A rocking shaft in a bread slicer turns in a ball bearing at each wall. We need the part that holds the bearing to the wall.

- Bearing: 20 x 47 x 14 mm, pressed on the shaft by its inner ring. Its outer ring must be able to slide along the axis.
- At one end of the shaft a wave washer, 46.6 mm across and 2.2 mm high when fitted, sits behind the outer ring. The same part serves both ends.
- Wall: 4 mm sheet with a 52.2 mm hole on the axis and three 6.5 mm holes on a 33 mm radius. Screws come from outside.
- The bearing's outer ring rests 1 mm in from the wall's inner face, or 3.2 mm in at the end with the washer. At both ends the shaft stops flush with the bearing's face toward the wall.
- Load: 600 N across the axis, reversing 734 times a minute.
- Flour inside, wiping outside; nothing that turns may show.
- 2,000 a year, two per machine.

The wall is thin sheet, so it can't hold a bearing itself. A turned flange spreads the load and the wall's hole only centres it.

I turn it from 6061 aluminium bar. At 600 N on a 47 x 14 mm seat the pressure is under 1 N/mm², so steel isn't needed. Bore and pilot run true to each other, which keeps the two ends of the shaft in line. The bore is finished to H7, so the outer ring slides and the wave washer can take up the play.

The body is 80 mm across and 17 mm deep, which takes the washer and nearly the whole bearing behind it. Three M6 threads sit in the 16.5 mm wall round the bore. A 1 mm shoulder carries the outer ring, and inside 41 mm the floor is relieved, so the inner ring turns free.

The 52 mm pilot is closed and passes 1 mm beyond the wall. It hides the shaft's end and keeps flour in and water out.

The model, in CadQuery:

```python
"""Housing. Lies against a side at z = 0; its closed pilot passes through the side."""

import cadquery as cq

SIDE_T = 4
BEARING = (20, 47, 14)
HOUSING_D, HOUSING_W, HOUSING_FLOOR, HOUSING_BOLTS, PILOT_D, PILOT_L = 80, 17, 1, 33, 52, SIDE_T + 1  # its bore is H7, so the outer ring slides
LIP_D = 41


def turned(profile):
    """A piece turned about z, from its (radius, z) outline."""
    return cq.Workplane("XZ").polyline(profile).close().revolve(360, (0, 0, 0), (0, 1, 0))


bore, pilot = BEARING[1] / 2, PILOT_D / 2
housing = (
    turned([(0, -PILOT_L), (pilot - 0.5, -PILOT_L), (pilot, 0.5 - PILOT_L), (pilot, 0), (HOUSING_D / 2, 0), (HOUSING_D / 2, HOUSING_W),
            (bore + 0.5, HOUSING_W), (bore, HOUSING_W - 0.5), (bore, HOUSING_FLOOR), (LIP_D / 2, HOUSING_FLOOR), (LIP_D / 2, 0), (0, 0)])
    .faces(">Z").workplane(origin=(0, 0, 0))
    .polarArray(HOUSING_BOLTS, 90, 360, 3)
    .hole(6)  # tapped M6
)

result = housing
```
